We need the U-shaped pipe at the foot of a horn's main tuning slide. Its upright ends are 85 mm apart between centres and enter sockets of 15.06 mm bore, 5 mm deep. The air path through the pipe should be 140 to 150 mm, with a bore of about 14 mm.

A thumb control pushes the slide down through a 6 mm wide lug, soldered to the pipe's upper side midway between the legs, with up to 82 N. At the end of travel only the right leg is held. Water collects here. In playing, the horn leans 25 degrees toward the left leg, and a drain nipple with a 3.94 mm spigot has to sit at the lowest point. Another pipe passes behind: stay within 9 mm of the plane of the legs on that side. 300 a year, silver-coloured.

The simplest U is a half circle of 42.5 mm radius, but it has no straight stretch for the lug to sit on. I use two 90 degree bends of 31 mm radius instead, with 23 mm of straight pipe between them and 11.5 mm at each end. The path comes to 143 mm.

The pipe is C260 brass tube, 15 mm outside with a 0.45 mm wall, so the bore is 14.1 mm. At about two diameters, the radius is gentle enough to bend, but the wall is only 1/33 of the diameter and would buckle in an ordinary tube bender. So the tube is annealed, filled with pitch and bent; then the pitch is melted out and the ends are cut to length. The pipe reaches 7.5 mm behind the plane of its legs.

When only the right leg holds, 82 N acts 42.5 mm away from it and bends the pipe with about 48 MPa, which is harmless.

The 4 mm drain hole is drilled in the outer wall of the left bend, 25 degrees round from the bottom toward the left leg. The crook is then silver plated.

The model, in FreeCAD:

```python
"""Main crook, placed as in the horn, with z upward.

The legs stand in the plane y = 30, the left at x = -12 and the right at x = 73.
Their ends are at z = 80. The other pipe passes on the -y side.
"""

import math

import FreeCAD as App
import Part
from FreeCAD import Vector

LAP = 5
VALVE_Y = 30
LEG = 12
MAIN_D = 15
MAIN_WALL = 0.45
MAIN_X = 73
MAIN_Z = 75
MAIN_LOW = 37.5
MAIN_R = 31
DRAIN_ANGLE = 25
DRAIN_D = 4

left_centre = Vector(MAIN_R - LEG, VALVE_Y, MAIN_LOW + MAIN_R)
right_centre = Vector(MAIN_X - MAIN_R, VALVE_Y, MAIN_LOW + MAIN_R)
diagonal = MAIN_R * math.sqrt(0.5)

left_top = Vector(-LEG, VALVE_Y, MAIN_Z + LAP)
left_bend = Vector(-LEG, VALVE_Y, MAIN_LOW + MAIN_R)
left_low = Vector(MAIN_R - LEG, VALVE_Y, MAIN_LOW)
right_low = Vector(MAIN_X - MAIN_R, VALVE_Y, MAIN_LOW)
right_bend = Vector(MAIN_X, VALVE_Y, MAIN_LOW + MAIN_R)
right_top = Vector(MAIN_X, VALVE_Y, MAIN_Z + LAP)

centre_line = Part.Wire([
    Part.LineSegment(left_top, left_bend).toShape(),
    Part.Arc(left_bend, left_centre + Vector(-diagonal, 0, -diagonal), left_low).toShape(),
    Part.LineSegment(left_low, right_low).toShape(),
    Part.Arc(right_low, right_centre + Vector(diagonal, 0, -diagonal), right_bend).toShape(),
    Part.LineSegment(right_bend, right_top).toShape(),
])


def rod(radius):
    profile = Part.Wire([Part.Circle(left_top, Vector(0, 0, 1), radius).toShape()])
    return centre_line.makePipeShell([profile], True, False)


crook = rod(MAIN_D / 2).cut(rod(MAIN_D / 2 - MAIN_WALL))

angle = math.radians(DRAIN_ANGLE)
outward = Vector(-math.sin(angle), 0, -math.cos(angle))
drain = Part.makeCylinder(
    DRAIN_D / 2,
    3,
    left_centre + outward * (MAIN_R + MAIN_D / 2 + 1),
    outward * -1,
)

result = crook.cut(drain)
Part.show(result)
```
